A bare steel rod ends the lever that fixes our kitchen machine to the worktop, and it needs something kinder for the finger. The rod is 6 mm thick, chrome plated and straight for the last 30 mm. At its very end it has an upset head, 6.8 mm in diameter and 1.5 mm long, with square edges.

The user lifts or presses there with up to 30 N, often with wet hands. The piece must not pull off or twist loose in normal use, and should go on by hand or with a simple press, without glue. When the lever is laid right over, this end can touch the worktop and must not scratch it. 100,000 a year.

Grip with wet hands, no scratches and a push fit all ask for something soft, so this is a cap injection moulded in TPE.

The bore is 5.7 mm, 0.3 mm under the rod, so it grips along its length. Near the closed end it widens to a 6.6 mm pocket for the rod's 6.8 mm head. The soft wall stretches over the head when the cap is pushed on and closes behind it, so a pull has to stretch it again. The same stretch lets the moulding be stripped off its core.

Outside it is 9.2 mm thick and 19 mm long, about a fingertip's width. That leaves 1.75 mm of rubber round the rod and 0.8 to 1 mm over the head. The end is closed, 1.6 mm thick in the middle and just under 1 mm at the pocket's corner, and rounded to 3 mm, so that only rubber can meet the worktop. The outside narrows slightly toward it.

The model, in OpenSCAD:

```openscad
// Lever tip.

$fn = 96;

TIP_D = 9.2;
TIP_L = 19;
// the tip is pushed over a head on the rod
TIP_END = 2;
TIP_BORE = 5.7;
BARB_D = 6.8;
BARB_L = 1.5;

floor = TIP_L - TIP_END;
pocket = BARB_D / 2 - 0.1;

function unit(v) = v / norm(v);

// arc of radius r that rounds corner p on the way from a to b
function fillet(a, p, b, r) =
    let (
        u = unit(a - p),
        v = unit(b - p),
        half = acos(u * v) / 2,
        centre = p + unit(u + v) * r / sin(half),
        start = p + u * r / tan(half) - centre,
        from = atan2(start[1], start[0]),
        sweep = sign(cross(-u, v)) * (180 - 2 * half),
        steps = ceil($fn * abs(sweep) / 360)
    )
    [for (i = [0 : steps]) centre + r * [cos(from + sweep * i / steps), sin(from + sweep * i / steps)]];

// half section (r, z), with the outer end and the pocket's corner rounded
module profile() {
    polygon(concat(
        [[TIP_BORE / 2, 0], [TIP_D / 2, 0]],
        fillet([TIP_D / 2, 0], [TIP_D / 2 - 0.2, TIP_L], [0, TIP_L], 3),
        [[0, TIP_L], [0, floor + 0.4]],
        fillet([0, floor + 0.4], [pocket, floor + 0.2], [pocket, floor - BARB_L], 0.3),
        [[pocket, floor - BARB_L], [TIP_BORE / 2, floor - BARB_L - 0.4]]
    ));
}

rotate_extrude() profile();
```
